This piece is the frame of a small indoor tracked robot. Datum: the robot's centre at floor level, x along, y across, z up. The -y side repeats the +y side turned half round about z.

- Gearmotor: face seats from inside at y 38; shaft at x -51.95, z 29.6, with an 8 mm boss. M3 threads at (x, z) -53.7, 41.3; -53.7, 17.9; -33.5, 29.6. Body 33 mm across, centred on x -47.
- Idler: 4 mm axle at x 51.95, z 29.6, adjustable 2 mm either way along x.
- Track inner edges at y 54.5.
- Boards on top: four M3 holes, 57 across by 60 to 70 along; two more, 26 across, near the +x end. Flat top at least 120 x 64.
- Plugs of 7.3 x 4.7 mm pass up near x 43.
- 20 N on top; up to 12 N upward and 23 N along x from a wheel at y 71, and 7 N along y at its foot on the floor.
- 10 mm clear of the floor.
- 4,000 a year.

Four axle seats have to stay in line with each other and with the top, so I make them from one sheet: 2 mm aluminium 5052-H32, laser-cut, with four tabs bent down. 

A wheel's 12 N, 32 mm outside the tab, and the 7 N at the floor bend it with 590 N mm. Across the motor's holes about 29 mm of width remains, so the stress is 31 MPa. The 23 N along x twists the tab at the axle's slot with about 17 MPa. Both are far below yield.

The top is 136 x 72 mm at z 49.5, which leaves 1.4 mm over the motors. The tabs are 40.5 mm long and end at z 13. 

The motor's boss gets an 8.4 mm hole and its screws 3.4 mm holes. The idler's axle gets a slot 4.3 mm wide with 4 mm of travel. Six slots 3.8 mm wide take the boards at any spacing asked, and a 13.5 mm hole passes the plugs. Eight 3.6 mm holes are spare.

The model, in build123d:

```python
"""Deck."""

import math
from build123d import *

PITCH = 8
TREAD = 4  # from the floor up to the line of the track's hinge pins, under a wheel
TEETH = 20
PITCH_R = PITCH / 2 / math.sin(math.pi / TEETH)
WHEELBASE = 103.9
AXLE_X, AXLE_Z = WHEELBASE / 2, PITCH_R + TREAD
SHEET, BEND_R = 2, 2
DECK_L, DECK_W, DECK_Z, DECK_CORNER = 136, 72, 49.5, 1.5
TAB_X, TAB_DEPTH, TAB_CORNER = (25.5, 66), 36.5, 8
TAB_IN = DECK_W / 2 + BEND_R
SLOT_W = 3.8
SLOTS = [(x, side * y, length) for x, y, length in ((-44, 28.5, 30), (44, 28.5, 30), (43, 13, 34.5)) for side in (1, -1)]
DECK_HOLE_D = 3.6
DECK_HOLES = [(-54, 21.3), (-54, -21.3), (-39, 21.3), (-26.5, -21.3), (-10.5, 28), (-10.5, -28), (7.5, 0), (26.5, 0)]
CABLE_HOLE_X, CABLE_HOLE_D = 42.7, 13.5
M3_CLEAR, M4_CLEAR = 3.4, 4.3
BOSS_CLEAR = 8.4
AXLE_TRAVEL = 4  # the idler's slot, under its washer, sets the track over one link's length
MOTOR_OFFSET = 5  # from the shaft to the motor's middle
MOTOR_SCREW_R = 13.5
MOTOR_SCREWS = [(MOTOR_OFFSET - MOTOR_SCREW_R * math.cos(a), MOTOR_SCREW_R * math.sin(a)) for a in map(math.radians, (60, 180, 300))]


def across(y):
    """The upright plane at y, with x to the right and z up; its normal points to -y."""
    return Plane.XZ.offset(-y)


def motor_holes():
    """(x, z, diameter) of the holes in the left motor's tab."""
    return [(-AXLE_X, AXLE_Z, BOSS_CLEAR), *((x - AXLE_X, AXLE_Z + y, M3_CLEAR) for x, y in MOTOR_SCREWS)]


bend_z = DECK_Z - SHEET - BEND_R
tab_l, tab_middle, tab_end = TAB_X[1] - TAB_X[0], sum(TAB_X) / 2, DECK_Z - TAB_DEPTH
with BuildPart() as deck:
    with BuildSketch(Plane.XY.offset(DECK_Z)):
        RectangleRounded(DECK_L, DECK_W, DECK_CORNER)
        for x, y, length in SLOTS:
            with Locations((x, y)):
                SlotCenterToCenter(length, SLOT_W, mode=Mode.SUBTRACT)
        with Locations(*DECK_HOLES):
            Circle(DECK_HOLE_D / 2, mode=Mode.SUBTRACT)
        with Locations((CABLE_HOLE_X, 0)):
            Circle(CABLE_HOLE_D / 2, mode=Mode.SUBTRACT)
    extrude(amount=-SHEET)
    for side in (1, -1):
        for end in (1, -1):
            with BuildSketch(Plane.YZ.offset(end * tab_middle)):
                with Locations((side * DECK_W / 2, bend_z)):
                    Circle(BEND_R + SHEET)
                    Circle(BEND_R, mode=Mode.SUBTRACT)
                    Rectangle(2 * SHEET + BEND_R, 2 * SHEET + BEND_R, align=(Align.MIN if side > 0 else Align.MAX, Align.MIN), mode=Mode.INTERSECT)
            extrude(amount=tab_l / 2, both=True)
            with BuildSketch(across(side * (TAB_IN + SHEET / 2))) as tab:
                with Locations((end * tab_middle, tab_end)):
                    Rectangle(tab_l, bend_z - tab_end, align=(Align.CENTER, Align.MIN))
                fillet(tab.vertices().group_by(Axis.Y)[0], TAB_CORNER)
                if side == end:
                    with Locations((side * AXLE_X, AXLE_Z)):
                        SlotCenterToCenter(AXLE_TRAVEL, M4_CLEAR, mode=Mode.SUBTRACT)
                else:
                    for x, z, d in motor_holes():
                        with Locations((side * x, z)):
                            Circle(d / 2, mode=Mode.SUBTRACT)
            extrude(amount=SHEET / 2, both=True)

result = deck.part
```
